- Sits across the front of a toy truck's open cab as a windscreen frame, and keeps the two cab sides apart.
- Datum: the middle of the line between the slots in the cab sides. Sizes in mm.
- Cab sides: 3 thick, inner faces at ±25. Each has one slot 19.25 × 3.25, leaning back 25 degrees from upright.
- A water tube passes over the bar on the centre line. Keep the upper edge within 15 of the datum, measured along the lean.
- Load: a child's grip on the cab, about 15 N inwards.
- Children put it in by hand, without glue. 3,000 a year.

A strut between two panels needs a shoulder at each end and something that stops it turning. I cut a 49.75 × 24 mm rectangle from 3 mm MDF by laser. It leaves 0.125 mm at each shoulder in the 50 mm gap.

Each end has one tab 19 mm long, flush with the outside of the cab. The lean comes from the slots, so the bar itself stays flat and square, and can go in either way round. It has no fastening of its own: once both cab sides stand in place, it cannot leave its slots.

The upper edge is 12 mm from the middle, inside the 15 mm that the tube allows. A 15 N grip enters only at the shoulders, which bear beside the slot on (24 − 19.25) × 3 = 14.25 mm² at each end. That gives 15 / 14.25 = 1.05 MPa, and MDF bears several times as much, so the height is set by the tabs and the look of a windscreen.

CAD program (CadQuery, mm):

```python
"""Windscreen bar, drawn flat: X across the cab, Y along the lean, Z through the board.

The origin lies on one face, 1.5 from the datum, which is at mid-thickness.
"""

import cadquery as cq

BOARD = 3
HALF = BOARD / 2
PLAY = 0.25  # of a tab in its slot
EASE = PLAY / 2  # each shoulder stands back this much from its cab side, so that board of 3 +- 0.2 goes together
WIDE_TAB = 19
CAB_Y = 26.5
SCREEN_WIDE = 24

bar = cq.Workplane("XY").rect(2 * (CAB_Y - HALF - EASE), SCREEN_WIDE).extrude(BOARD)

# A tab at each end, that ends flush with the panel that it enters.
tabs = cq.Workplane("XY").rect(2 * (CAB_Y + HALF), WIDE_TAB).extrude(BOARD)

result = bar.union(tabs)
```
